A fitter offers the cover of a busbar joint to the trunking from the front, often overhead and a little off line. The trim at each end of the cover closes its raw edge and guides it on. Datum: x from the joint plane, y backward, z from the centre line, in mm.

- Cover sheet: ends at x = 95.5, front face at y = 0.4, 0.8 thick.
- Its beads: z = ±41.5 to ±50, crest at y = -14.5, corners of radius 3.5.
- Peg holes: 3.2 across at (90.5, ±20).
- Earth strap: the sheet's back bears on it at y = 1.2, out to x = 91.5. It lies behind the peg holes, so the pegs must stay short of it.
- Skirts: cut away from x = 86.8 outward, behind a catching edge at y = -3.
- Trunking flanges: 0.8 thick, z = ±45.2 to ±46, front edge at y = -10, running on past the cover. Catch them from 1.5 aside.
- Room: x up to 107.5, where the trunking's hood begins between the flanges; z within ±57.
- Fitted by hand without tools; flame-retardant; 10,000 a year.

Guiding and closing both call for shapes that sheet can't easily give, so the trim is moulded in PC-ABS V0 and snaps on.

Over each bead sits a cap with a 1.4 mm wall, which draft thins to 1.1 mm in places, and 0.1 mm of play, which grows to 0.2 mm at the cap's open end. Two 3 mm pegs locate the trim, and a barb on each cap's arm bites 0.5 mm behind the skirt's edge.

Past the sheet, each cap continues as a smaller hollow nose to x = 102, with a slot for the trunking's flange. The slot is 2 mm wide, but its mouth opens to 4.2 mm over a depth of 3.5. With a 0.8 mm flange, that finds it from (4.2 − 0.8) / 2 = 1.7 mm aside, so the cover centres itself as it is pushed on.

A lip joins the noses across the end. The bar also has a wall along its inner edge and a rounded tab in the middle.

The model, in build123d:

```python
"""Cover trim."""

import math
from collections import namedtuple
from build123d import *

HEIGHT = 92
THICK = 20
TOP, FRONT = HEIGHT / 2, -THICK / 2
SIDES = (1, -1)
DRAFT, GAP = 0.6, 0.2                   # on moulded walls; play between mouldings
SLOPE = math.tan(math.radians(DRAFT))
SHUT_OFF = 3.5                          # degrees, where the halves of a mould slide shut on each other
CHANNEL_T = 0.8
STEP_Y = 3.2
STRAP_T = 2
Half = namedtuple("Half", "floor bead crest radius apron step out")     # out: the way along y that it faces
COVER_T = 0.8
BEND_R = 1
UNIT_X = 95.5
COVER_Y = (STEP_Y - STRAP_T - COVER_T, STEP_Y - STRAP_T)    # its floor bears on the earth strap
COVER_BEAD, COVER_CREST, COVER_R = (41.5, 50), -14.5, 3.5
COVER_APRON, COVER_STEP = (-3, 9), 1    # y of the skirts' catching edge and of their tips; between the trims each skirt steps out into an apron
COVER = Half(COVER_Y, COVER_BEAD, COVER_CREST, COVER_R, COVER_APRON, COVER_STEP, out=-1)
TRIM_X, TRIM_WALL, TRIM_FIT = (87, 97), 1.4, 0.1
TRIM_END, TRIM_R = 102, 1
CAP_CLEAR = TRIM_FIT + SLOPE * (UNIT_X + TRIM_FIT - TRIM_X[0])          # round a bead, at the open end of a cap
NOSE_CAP_STEP, FLANGE_SLOT = 2, 2
SLOT_MOUTH, SLOT_LEAD = 4.2, 3.5        # the slot flares, to find the flange
LIP_END = 101.5
FENCE_Y = -9
TAB_END, TAB_Z, TAB_Y, TAB_R, TAB_EDGE_R = 94, 6, -10, 2, 0.5
PEG_X, PEG_Z, PEG_D = 90.5, 20, 3       # two pegs locate a trim
BARB_H, BARB_W, BARB_LAND, BARB_LEAD = 0.5, 4, 0.5, 2       # two barbs hold it behind the skirts
FAR = 200                               # for cuts that go right through


def mid(span):
    return (span[0] + span[1]) / 2


def size(span):
    return abs(span[1] - span[0])


def about(centre, width):
    return centre - width / 2, centre + width / 2


def signed(side, span):
    return side * span[0], side * span[1]


def drafted(plane, wide, high, deep, mode, radius=0):
    with BuildSketch() as foot:
        Rectangle(wide, high)
        if radius:
            fillet(foot.vertices(), radius)
    block = plane * extrude(foot.sketch, amount=deep, taper=DRAFT, mode=Mode.PRIVATE)
    add(block, mode=mode)


def pad(x, y, z, mode=Mode.ADD, radius=0):
    """A moulded block or pocket that stands on y[0] and narrows by its draft toward y[1]."""
    drafted(Plane((mid(x), y[0], mid(z)), (1, 0, 0), (0, y[1] - y[0], 0)), size(x), size(z), size(y), mode, radius)


def core(x, y, z, mode=Mode.SUBTRACT, radius=0):
    """A cored passage that opens at x[0] and narrows by its draft toward x[1]."""
    drafted(Plane((x[0], mid(y), mid(z)), (0, 1, 0), (x[1] - x[0], 0, 0)), size(y), size(z), size(x), mode, radius)


def block(x, y, z, mode=Mode.ADD):
    with Locations((mid(x), mid(y), mid(z))):
        Box(size(x), size(y), size(z), mode=mode)


def rounds(places, d, y=(-FAR, FAR), mode=Mode.SUBTRACT):
    """Holes or pins along y at the places (x, z)."""
    with Locations(*[(x, mid(y), z) for x, z in places]):
        Cylinder(d / 2, size(y), rotation=(90, 0, 0), mode=mode)


def pair(x, z):
    return [(x, side * z) for side in SIDES]


def outline(*half):
    """A polygon that is symmetric about its first axis, from the corners of its upper half, right to left."""
    with BuildSketch() as shape:
        Polygon(*half, *[(u, -v) for u, v in reversed(half) if v], align=None)
    return shape.sketch


def cap(x, y, z, radius):
    """A block that stands on y[0], is rounded along its crest at y[1], and has a blended rim at its end x[1]."""
    with BuildPart() as hump:
        pad(x, y, z)
        fillet(hump.edges().filter_by(Axis.X).group_by(Axis.Y)[0 if y[1] < y[0] else -1], radius)
        fillet(hump.faces().sort_by(Axis.X)[-1].edges().filter_by(lambda e: abs(e.center().Y - y[0]) > GAP), TRIM_R)
    return hump.part


def bead_room(half):
    """The inside of a trim's upper cap, from its crest to the tip of its arm."""
    face, foot, length = half.floor[0], half.bead[0], (TRIM_X[0], UNIT_X + TRIM_FIT)
    deep = (half.apron[1] - half.out * CAP_CLEAR, half.crest + half.out * CAP_CLEAR)
    with BuildPart() as room:
        core(length, deep, (foot - CAP_CLEAR, half.bead[1] + CAP_CLEAR), Mode.ADD)
        fillet(room.edges().filter_by(lambda e: e.bounding_box().size.X > 1).group_by(Axis.Y)[0 if half.out < 0 else -1], half.radius)
        with BuildSketch(Plane.YZ.offset(length[0])):       # clears the bend at the foot of the bead
            Polygon((face, foot), (face, foot - BEND_R), (face + half.out * BEND_R, foot), align=None)
        extrude(amount=size(length), dir=(1, 0, 0))
    return room.part


def arm_room(half):
    """The inside of its arm, from the tip to the face of the barb."""
    (notch, tip), clear = half.apron, CAP_CLEAR + GAP
    return (TRIM_X[0] - 1, UNIT_X + clear), (tip, notch - half.out * GAP), (half.bead[1] - 2 * TRIM_WALL, half.bead[1] + clear)


def arm_end(half):
    """The x at which the tip of a cap's arm ends."""
    return UNIT_X - size((half.floor[1], half.apron[1])) * math.tan(math.radians(SHUT_OFF))


def trim(half):
    """A bar across the end of a steel half, with two pegs, and a cap over each bead whose arm clips into the skirt's notch."""
    floor, bead, crest, radius, *_, out = half
    grow, (tip, catch) = TRIM_FIT + TRIM_WALL, arm_room(half)[1]
    barb_z, arm_z = bead[1] - BARB_H, bead[1] + BARB_H
    with BuildPart() as bar:
        add(cap((TRIM_X[0] - 1, TRIM_X[1]), (tip, crest + out * grow), (bead[0] - grow - SLOPE * size((tip, floor[0])), bead[1] + grow), radius + TRIM_WALL))
        block(TRIM_X, (floor[0], floor[0] + out * grow), (0, bead[0] - BEND_R))
        split(bisect_by=Plane.YZ.offset(TRIM_X[0]))
        add(bead_room(half), mode=Mode.SUBTRACT)
        pad(*arm_room(half), Mode.SUBTRACT)
        block((0, UNIT_X + TRIM_FIT), (floor[0], tip), (0, mid(bead)), Mode.SUBTRACT)
        with BuildSketch():                                 # the arm narrows toward its tip
            Polygon((UNIT_X, floor[1]), (arm_end(half), tip), (FAR, tip), (FAR, floor[1]), align=None)
        extrude(amount=FAR, both=True, mode=Mode.SUBTRACT)
        with BuildSketch(Plane.YZ.offset(TRIM_X[0])):       # the barb and its lead-in
            Polygon((catch, arm_z), (catch, barb_z), (catch - out * BARB_LAND, barb_z), (catch - out * (BARB_LAND + BARB_LEAD), arm_z), align=None)
        extrude(amount=BARB_W, dir=(1, 0, 0))
        mirror(about=Plane.XY)
        rounds(pair(PEG_X, PEG_Z), PEG_D, (floor[0], floor[1] + out * TRIM_FIT), Mode.ADD)
    return bar.part


def nose_rooms(side):
    """The slot for the channel's flange in a cover trim's cap, and the hollow of the nose beyond it."""
    flange = side * (TOP - CHANNEL_T / 2)
    return [((UNIT_X - 1, FAR), (COVER_Y[1], FRONT - 0.3), about(flange, FLANGE_SLOT)),
            ((TRIM_X[1], FAR), (COVER_Y[1], COVER_CREST + NOSE_CAP_STEP), about(side * mid(COVER_BEAD), size(COVER_BEAD) - 2 * NOSE_CAP_STEP))]


grow, face, across = TRIM_FIT + TRIM_WALL, COVER_Y[0], about(0, 2 * (COVER_BEAD[0] - BEND_R))
small, steel_end = NOSE_CAP_STEP - grow, UNIT_X + TRIM_FIT
with BuildPart() as tab:
    pad((TRIM_X[0] - 2 * TAB_R, TAB_END), (face - grow, TAB_Y), about(0, 2 * TAB_Z), radius=TAB_R)
    fillet(tab.faces().sort_by(Axis.Y)[0].edges(), TAB_EDGE_R)
    pad((TRIM_X[0] - 1, TRIM_X[0] + grow), (face - grow, FENCE_Y), across)
    split(bisect_by=Plane.YZ.offset(TRIM_X[0]))
with BuildPart() as noses:                              # smaller caps that ride on the channel's flanges
    for side in SIDES:
        add(cap((UNIT_X - 1, TRIM_END), (COVER_Y[1], COVER_CREST + small), signed(side, (COVER_BEAD[0] + small, COVER_BEAD[1] - small)), COVER_R))
    split(bisect_by=Plane.YZ.offset(steel_end))
with BuildPart() as bar:
    add([trim(COVER), tab.part, noses.part])
    block((steel_end, LIP_END), (COVER_Y[1] - grow, COVER_Y[1]), about(0, 2 * (COVER_BEAD[0] + COVER_T)))
    for side in SIDES:
        slot, hollow = nose_rooms(side)
        pad(*slot, Mode.SUBTRACT)
        mouth = Pos(0, mid(slot[2])) * outline((COVER_Y[1], SLOT_MOUTH / 2), (COVER_Y[1] - SLOT_LEAD, (FLANGE_SLOT - GAP) / 2))
        extrude(Plane.YZ.offset(slot[0][0]) * mouth, amount=TRIM_X[1] + GAP - slot[0][0], dir=(1, 0, 0), mode=Mode.SUBTRACT)
        add(cap(*hollow, COVER_R - grow), mode=Mode.SUBTRACT)
    pad((TRIM_X[0] + grow, TAB_END - grow), (face, TAB_Y + grow), about(0, 2 * (TAB_Z - grow)), Mode.SUBTRACT, TAB_R - grow)

result = bar.part
```
